Please design the axle for the steered drive wheels of a 100 kg indoor robot. We need 12 a year.

Measure along the axle from the wheel's mid-plane, with plus toward the gearbox.
- Wheel hub: bore 20 mm with a 1 mm chamfer at each end, from −22 to +22, with a 6 mm keyway to DIN 6885.
- Two 6003 bearings (17 x 35 x 10 mm), with inner faces at −28 and +28.
- A loose spacer, bore 17.05 mm, outside 22.5 mm with 0.3 mm chamfers, fills −28 to −22.
- Gearbox sleeve: bore 14 mm, from +42 to +90, with a 5 mm keyway to DIN 6885.

The wheel must be located sideways and come off toward minus. Worst case, half the robot's weight (490 N) stands on one wheel, and the gearbox gives 20 N m.

The parts go on from both ends, so the axle steps down from a collar. The collar is 22.5 mm across and fills +22 to +28. The hub is to stop on one face of it, and a bearing stops on the other. For this the hub's bore chamfers must first come down from 1 mm to 0.5 mm at both ends, which its designer is asked to do. Until then the hub has no flat to stop on. The collar's 0.3 mm chamfer leaves a face 21.9 mm across, and with 1 mm chamfers the hub's own face would start at 22 mm, so its edge would ride on the collar's chamfer. The spacer would miss the hub's other face in the same way, which a wider collar couldn't cure. With 0.5 mm the hub's faces start at 21 mm, and collar and spacer each get a seat 0.45 mm wide. The axle itself stays the same. On the minus side the 17 mm seat runs on under the spacer, so the 20 mm hub slides over it freely.

It is turned from 42CrMo4, and the bearing seats are ground, 0.01 mm over size for a light press.

The thin end decides the strength. The 14 mm journal loses 3 mm to its key seat. Taken as an 11 mm round, 20 N m gives 16T/πd³ = 77 MPa in shear, which this steel carries easily. Bending at the wheel is small: 490 N x 66 mm / 4 = 8 N m.

The key seats are 28 mm long in the hub and 25 mm in the gearbox. The journal ends at +86, inside the sleeve.

CAD program (CadQuery, mm):

```python
"""Axle."""

import cadquery as cq

WHEEL_W = 44
AXLE_D, AXLE_SEAT, AXLE_END_D, AXLE_COLLAR, AXLE_END = 20, 17, 14, 22.5, 86
AXLE_BEARING = (17, 35, 10)  # 6003
HUB_KEY = (6, 6, 28, 3.5)
DRIVE_KEY = (5, 5, 25, 3)
DRIVE_KEY_Z = 66
FORK_GAP = 56


def contour(profile):
    """Radius and height of each corner of a turned profile, which is given as (diameter, z) or (diameter, z, chamfer)."""
    points, corners = [cq.Vector(p[0] / 2, p[1]) for p in profile], []
    for k, (point, given) in enumerate(zip(points, profile)):
        beside = (points[k - 1], points[(k + 1) % len(points)])
        corners += [point + (other - point).normalized() * given[2] for other in beside] if len(given) > 2 else [point]
    return [(p.x, p.y) for p in corners]


def turned(profile):
    return cq.Workplane("XZ").polyline(contour(profile)).close().revolve(360, (0, 0), (0, 1))


BEARING_END = FORK_GAP / 2 + AXLE_BEARING[2]
AXLE_PROFILE = [(0, -BEARING_END - 1), (AXLE_SEAT + 0.01, -BEARING_END - 1, 0.6), (AXLE_SEAT + 0.01, 1 - WHEEL_W / 2), (AXLE_D - 0.02, 1 - WHEEL_W / 2, 0.6), (AXLE_D - 0.02, WHEEL_W / 2),
                (AXLE_COLLAR, WHEEL_W / 2, 0.3), (AXLE_COLLAR, FORK_GAP / 2, 0.3), (AXLE_SEAT + 0.01, FORK_GAP / 2), (AXLE_SEAT + 0.01, BEARING_END + 1, 0.5),
                (AXLE_END_D - 0.02, BEARING_END + 1), (AXLE_END_D - 0.02, AXLE_END, 0.8), (0, AXLE_END)]
AXLE_KEYS = [(HUB_KEY, AXLE_D, 0), (DRIVE_KEY, AXLE_END_D, DRIVE_KEY_Z)]


def key_seat(key, d, z):
    return cq.Workplane("YZ").workplane(offset=d / 2 - key[3]).center(0, z).slot2D(key[2], key[0], 90).extrude(key[1])


def make_axle():
    axle = turned(AXLE_PROFILE)
    for key, d, z in AXLE_KEYS:
        axle = axle.cut(key_seat(key, d, z))
    return axle


result = make_axle()
```
